- Job: front runner, front legs and side guards of a skid-mounted washer, leaving the front open for the operator.
- Datum: floor level, midway between the legs, in the plane of the legs; x right, y back, z up.
- Side rails: steel channels from z = 184 to 317, their flanges coped round the legs, which stand at x = ±565.
- Hoop behind: upright 63.5 mm tubes with axes at x = ±565, y = 405, straight from z = 317 to 594. The loop must brace them.
- Two tie-down feet join the floor run, each from x = 247 to 399 on its side; the run must be straight there.
- Loads: 1 kN down each leg on the road; in a proof lift, up to 2.6 kN upward from one hoop tube.
- Outdoors, wet. 1,000 a year.

One bent tube does all three jobs without corner joints. I use 63.5 x 2.5 mm mild steel, the hoop's diameter, mandrel bent and powder coated after welding.

All four bends have a centreline radius of 152 mm, or 2.4 diameters. That is about the largest that fits: the floor run stays straight to x = 413, past the feet, and the legs are straight from z = 184, where the rails begin.

The arms meet the hoop at z = 538. Their tops reach 570, still on its straight part. Both ends are coped to 63.6 mm and cut 12 mm short of the hoop's axis, which removes the thin tips of the cope.

If an arm took its hoop tube's whole pull, it would see 2,600 x 405 / 7,030 mm³ = 150 MPa, against a yield of 235 MPa.

Welding closes the tube at both ends, so a 4 mm hole in the underside lets hot air out.

The part in CadQuery (millimetres):

```python
"""Front loop."""

import cadquery as cq

SIDES = (-1, 1)
TUBE, BEND_R = 63.5, 152
TUBE_WALL, VENT_D, VENT_AT = 2.5, 4, 100
LEG_X, LEG_Y, HOOP_Y = 565, 445, -40
RUNNER_Z = TUBE / 2
FRONT_Z = 538
COPE_D, COPE_SHORT = TUBE + 0.1, 12


def bent_path(points, radius):
    """Straight runs joined by right-angle bends."""
    points = [cq.Vector(*p) for p in points]
    edges, start = [], points[0]
    for before, corner, after in zip(points, points[1:], points[2:]):
        back = (before - corner).normalized()
        onward = (after - corner).normalized()
        bend_start = corner + back * radius
        bend_end = corner + onward * radius
        centre = corner + (back + onward) * radius
        middle = centre - (back + onward).normalized() * radius
        edges.append(cq.Edge.makeLine(start, bend_start))
        edges.append(cq.Edge.makeThreePointArc(bend_start, middle, bend_end))
        start = bend_end
    edges.append(cq.Edge.makeLine(start, points[-1]))
    return cq.Wire.assembleEdges(edges)


FRONT_PATH = [(side * LEG_X, y, z) for side in SIDES for y, z in [(HOOP_Y + LEG_Y - COPE_SHORT, FRONT_Z), (0, FRONT_Z), (0, RUNNER_Z)][::-side]]

loop = (
    cq.Workplane("XZ", origin=FRONT_PATH[0])
    .circle(TUBE / 2)
    .circle(TUBE / 2 - TUBE_WALL)
    .sweep(bent_path(FRONT_PATH, BEND_R))
)

# coped to the hoop
copes = (
    cq.Workplane("XY", origin=(0, HOOP_Y + LEG_Y, FRONT_Z))
    .pushPoints([(side * LEG_X, 0) for side in SIDES])
    .circle(COPE_D / 2)
    .extrude(TUBE, both=True)
)

vent = (
    cq.Workplane("XY", origin=(VENT_AT, 0, RUNNER_Z))
    .circle(VENT_D / 2)
    .extrude(-TUBE)
)

result = loop.cut(copes).cut(vent)
```
